Two steel M3 screws, with heads 5.6 mm across, come up through a 1.6 mm glass-epoxy plate to clamp the roots of two sloping arms, and their heads need a firm, square seat underneath. Taking the middle between them as datum, their axes cross the plate's underside 17.3 mm to either side. Each leans 6.5 degrees from vertical, its upper end outward along a line 64 degrees from the aft direction. An upright panel stands 4.2 mm aft of the screws' line, and a washer in the middle leaves 2.5 mm of height below the plate. Motor thrust presses each arm's root down toward the plate with 7.7 N. One is needed.

A head under a leaning screw would bear on one edge and dig into the laminate. One aluminium bar across both screws gives each a proper seat and spreads the clamping force.

It is sawn from flat bar, 44 x 8 x 2 mm. The thickness stays 0.5 mm clear of the washer, and the half width of 4 mm just clears the panel.

Each seat is a 6.2 mm spot face cut square to its screw, 0.4 mm deep at the centre. Over a radius of 3.1 mm the slope takes 0.35 mm, so the cutter cleans up the whole circle and still leaves about 1.25 mm at the deep side. The 3.4 mm holes follow the same lean. The 8 mm width leaves 0.9 mm beside each spot face.

The part in FreeCAD (millimetres):

```python
"""Root bar. Lies under the plate and seats the root screws of both middle arms."""

import math

import FreeCAD as App
import Part
from FreeCAD import Vector

FLIP = App.Placement(Vector(0, 0, 0), App.Rotation(Vector(0, 1, 0), 180))
PLATE_Z, PLATE_T, PLATE_CLEAR = 66, 1.6, 3.4
PLATE_TOP = PLATE_Z + PLATE_T
ARM_SLOPE = 6.5
ROOT_SCREW = 5
OUTER_SCREW = 40
WEDGE_T = 1.4
SPOT_D, SPOT_DEPTH = 6.2, 0.4  # seats in the root bar, square to the leaning arm screws
ROOT_BAR_L, ROOT_BAR_W = 44, 8  # its thickness is BRACKET_T


class Arm:
    def __init__(self, x, y, angle, screws):
        self.x = x
        self.y = y
        self.angle = angle
        self.screws = screws  # steel at the root, the others nylon


MIDDLE = Arm(6, 13.5, 64, (ROOT_SCREW, OUTER_SCREW))
LEFT, RIGHT = -1, 1
SIDES = (LEFT, RIGHT)
BRACKET_T = 2


def root_height(arm):
    """From the plate to the underside of an arm's root."""
    return WEDGE_T + arm.screws[-1] * math.sin(math.radians(ARM_SLOPE))


def wedge_place(arm, side):
    """On the plate, under an arm's root, x toward its tip."""
    return App.Placement(
        Vector(arm.x, side * arm.y, PLATE_TOP),
        App.Rotation(Vector(0, 0, 1), side * arm.angle),
    )


def wedge_top(arm):
    return App.Placement(
        Vector(0, 0, root_height(arm)), App.Rotation(Vector(0, 1, 0), ARM_SLOPE)
    )


def arm_place(arm, side):
    """The middle of the underside of an arm's root, x along the tube."""
    return wedge_place(arm, side) * wedge_top(arm)


def screw_place(arm, side, screw, z):
    """Where an arm screw's axis passes the height z."""
    under_arm = arm_place(arm, side) * App.Placement(Vector(screw, 0, 0), App.Rotation())
    along = (z - under_arm.Base.z) / math.cos(math.radians(ARM_SLOPE))
    return under_arm * App.Placement(Vector(0, 0, along), App.Rotation())


def spot_face(arm, side, screw):
    """The seat of a screw's head in the root bar, z pointing down."""
    return screw_place(arm, side, screw, PLATE_Z - BRACKET_T + SPOT_DEPTH) * FLIP


def seats(arm, screw, x):
    """The two spot faces for this screw of a pair of arms, in a piece whose origin lies at x under the plate."""
    to_piece = App.Placement(Vector(-x, 0, -PLATE_Z), App.Rotation())
    return [to_piece * spot_face(arm, side, screw) for side in SIDES]


def root_bar_x():
    return spot_face(MIDDLE, RIGHT, ROOT_SCREW).Base.x


bar = Part.makeBox(
    ROOT_BAR_W, ROOT_BAR_L, BRACKET_T, Vector(-ROOT_BAR_W / 2, -ROOT_BAR_L / 2, -BRACKET_T)
)
spot = Part.makeCylinder(SPOT_D / 2, BRACKET_T)
hole = Part.makeCylinder(PLATE_CLEAR / 2, 2 * BRACKET_T, Vector(0, 0, 0), Vector(0, 0, -1))
for seat in seats(MIDDLE, ROOT_SCREW, root_bar_x()):
    bar = bar.cut(spot.transformed(seat.toMatrix()))
    bar = bar.cut(hole.transformed(seat.toMatrix()))

result = bar
Part.show(result)
```
